Please design the shaft by which a child winds a toy's spring. It turns by hand and turns back under the spring.

Positions are along its axis, from the toy's middle; the knob is on the minus side.

- Bearings: holes 2.08 across, from -8.3 to -5.5 and from 6.9 to 8.3.
- Main gear: loose on the shaft, bore 2.08, with its inner face at -2.4. It takes any pull on the knob.
- Click: turns with the shaft. It has a round recess 3.8 across from -2.25 to -1.55, then a socket 2.3 square and 1.5 deep, then a 2.08 bore.
- Knob: from -50 to -36.5. Its bore is 1.68 across from -48 to -39 and wider beyond.
- The shaft goes in knob end first, through gear and case.

It sees a 90 N pull, 38 N mm of torque, and 12 N sideways at the knob's end. Greased, indoors, handled with damp fingers. 50,000 a year.

The knob stands 41.7 mm out from the case, so the sideways knock decides the material: 12 x 41.7 = 500 N mm on a 2 mm shaft, or 640 MPa. I head it from boron steel wire, 23MnB4, then harden it, and plate it against damp fingers.

Heading suits the shape, because only two features are thicker than the wire. A collar, 3.6 mm across and 0.7 thick, carries the pull into the gear with 90 / (π x 2 x 0.7) = 20 MPa of shear at its root. Next to it, a square of 2.2 mm, 1.4 long, turns the click. Both lie on the far side of the gear, so the rest can pass through the bores.

The knob's end is reduced to 1.7 mm over 10 mm. A straight knurl raised there to 1.95 mm bites into the 1.68 mm seat and still passes the 2.08 mm holes. At that step the knock gives about 300 MPa. Both ends are chamfered.

The model, in FreeCAD:

```python
"""Winding shaft."""

import FreeCAD as App
import Part
from FreeCAD import Vector

SHAFT_D, SHAFT_END = 2.0, -48.0
KNURL_D, KNURL_PITCH = 1.95, 0.5  # DIN 82 RAA, over its crests: it passes the bores of main gear and gear case on its way in
SPIGOT_D, SPIGOT_L = KNURL_D - KNURL_PITCH / 2, 10.0  # the shaft's reduced end, on which the knurl is raised
END_PLAY = 0.15  # between the main gear's inner face and the collar
LEAD_IN = 0.3
CASE_HALF = 8.3
WHEEL_T, LAYER_GAP = 1.0, 0.5
MID_WHEEL_Z = -6.3
CAM_WHEEL_Z = MID_WHEEL_Z + WHEEL_T + LAYER_GAP
CAM_PINION_Z = CAM_WHEEL_Z + WHEEL_T  # other gears' teeth begin here, on the knob's side of the main gear
MAIN_WHEEL_Z = CAM_PINION_Z + LAYER_GAP
MAIN_WEB = 0.9
COLLAR_D = 3.6
COLLAR_T = 0.7
KEY_AF = 2.2
KEY_L = 1.4
COLLAR_Z = MAIN_WHEEL_Z + MAIN_WEB + END_PLAY
KEY_Z = COLLAR_Z + COLLAR_T


def turned(*outline):
    """Makes a round body about Z from its outline of (radius, z)."""
    points = [(0, outline[0][1]), *outline, (0, outline[-1][1]), (0, outline[0][1])]
    half = Part.Face(Part.makePolygon([Vector(x, 0, z) for x, z in points]))
    return half.revolve(Vector(0, 0, 0), Vector(0, 0, 1), 360)


r, end = SHAFT_D / 2, CASE_HALF + LEAD_IN
spigot, step = SPIGOT_D / 2, SHAFT_END + SPIGOT_L
shaft = turned((spigot - LEAD_IN, SHAFT_END), (spigot, SHAFT_END + LEAD_IN), (spigot, step), (r, step + LEAD_IN),
               (r, COLLAR_Z), (COLLAR_D / 2, COLLAR_Z), (COLLAR_D / 2, KEY_Z), (r, KEY_Z), (r, end - LEAD_IN), (r - LEAD_IN, end))
key = Part.makeBox(KEY_AF, KEY_AF, KEY_L, Vector(-KEY_AF / 2, -KEY_AF / 2, KEY_Z))

result = shaft.fuse(key).removeSplitter()
Part.show(result)
```
